This part gathers the force of three nested coil springs and passes it to a pull rod. It works inside a balancer barrel of 246 mm bore, in light grease, and moves 154 mm.

Outside diameter and wire of the springs are 238 and 22, 186 and 17, and 144 and 14 mm. At most they push with 14.1, 7.7 and 6.0 kN, 28 kN together. Take the rod's end face as zero, with the springs ahead of it. The outer spring ends 13 mm behind zero, and each inner one 4 mm further forward than the one round it. The springs must stay centred, because only 4 mm separates them. The rod is 40 mm in diameter, with an M20 thread in its end. Behind, the barrel's lid is 39 mm from zero at the closest. We build 1,500 a year.

Three springs that must not rub each other call for a stepped face. The base disc is 240 mm across and 20 mm thick, 3 mm clear of the barrel all round. On it stand steps of 192, 150 and 114 mm diameter. Each fits inside one spring's bore with 1 mm of play all round, and the first two also carry the next spring inward, 4 mm further forward each time. The innermost stands 13 mm above its spring's seat.

The rod sits in a 40 mm socket 8 mm deep, which centres it, and an M20 screw pulls it home from behind. The screw's head lies in a 33 mm counterbore, so only 1 mm stands out and 5 mm stays free to the lid. Under the head 14 mm of steel is left; 28 kN sheared round a 30 mm head gives 21 MPa.

Everything is round about one axis, so it is turned from both sides, in C45.

CAD program (build123d, mm):

```python
"""Piston."""

import math
from build123d import *

CLEAR = {3: 3.4, 4: 4.5, 5: 5.5, 6: 6.6, 8: 9, 10: 11, 12: 13.5, 16: 17.5, 20: 22}
HEAD = {3: (5.5, 2.5), 4: (7, 3), 5: (8.5, 4), 6: (10, 5), 8: (13, 6), 10: (16, 8), 12: (18, 10), 16: (24, 14), 20: (30, 17)}  # ISO 4762: head, key
LEAD_IN = 1
ROD = 40
PISTON = (240, 20)
PISTON_SEAT, PISTON_FLOOR, PISTON_GUIDE = -13, -14, 8  # from the rod's end
SPRINGS = {"Outer spring": (238, 22, 5, 500), "Middle spring": (186, 17, 7.25, 520), "Inner spring": (144, 14, 9.5, 520)}
SPRING_STEP = 4
CUT = Mode.SUBTRACT


def sketch(points):
    """A closed outline of lines and arcs."""
    spots, turns, edges = [Vector(p[0], p[1]) for p in points], [], []
    for k, point in enumerate(points):
        here, size = spots[k], point[2] if len(point) > 2 else 0
        back, on = (spots[k - 1] - here).normalized(), (spots[(k + 1) % len(spots)] - here).normalized()
        half = math.radians(back.get_angle(on)) / 2
        run = size / math.tan(half) if size > 0 else -size
        crown = here + (back + on).normalized() * (size / math.sin(half) - size) if size > 0 else None
        turns.append((here + back * run, crown, here + on * run))
    for k, (start, crown, end) in enumerate(turns):
        if (end - start).length > 1e-6:
            edges.append(Edge.make_line(start, end) if crown is None else Edge.make_three_point_arc(start, crown, end))
        following = turns[(k + 1) % len(turns)][0]
        if (following - end).length > 1e-6:
            edges.append(Edge.make_line(end, following))
    face = Face(Wire(edges))
    return face if face.normal_at().Z > 0 else -face


def half_section(plane, rows):
    return Plane(plane.origin, x_dir=plane.x_dir, z_dir=-plane.y_dir) * sketch([(r[0] / 2, *r[1:]) for r in rows])


def turned(plane, rows, mode=Mode.ADD):
    """Revolves rows of (diameter, height) about the plane's normal."""
    revolve(half_section(plane, rows), Axis(plane.origin, plane.z_dir), mode=mode)


def disc(plane, d, z0, z1, bore=0, mode=Mode.ADD):
    turned(plane, [(bore, z0), (d, z0), (d, z1), (bore, z1)], mode)


def seat(plane, d, mouth, floor, lead_in=LEAD_IN):
    """A bore with a lead-in at its mouth."""
    step = math.copysign(lead_in, floor - mouth)
    turned(plane, [(0, mouth), (d + 2 * lead_in, mouth), (d, mouth + step), (d, floor), (0, floor)], CUT)


Z = Plane.XY

with BuildPart() as piston:
    back = PISTON_SEAT - PISTON[1]
    turned(Z, [(0, back), (PISTON[0], back, -1), (PISTON[0], PISTON_SEAT, -1), (0, PISTON_SEAT)])
    for (outside, wire, *_), top in zip(SPRINGS.values(), (PISTON_SEAT + SPRING_STEP, PISTON_SEAT + 2 * SPRING_STEP, PISTON_GUIDE)):
        turned(Z, [(0, PISTON_SEAT), (outside - 2 * wire - 2, PISTON_SEAT), (outside - 2 * wire - 2, top, -1), (0, top)])
    seat(Z, ROD, PISTON_GUIDE, 0)
    seat(Z, HEAD[20][0] + 3, back, PISTON_FLOOR)
    disc(Z, CLEAR[20], back, 0, mode=CUT)

result = piston.part
```
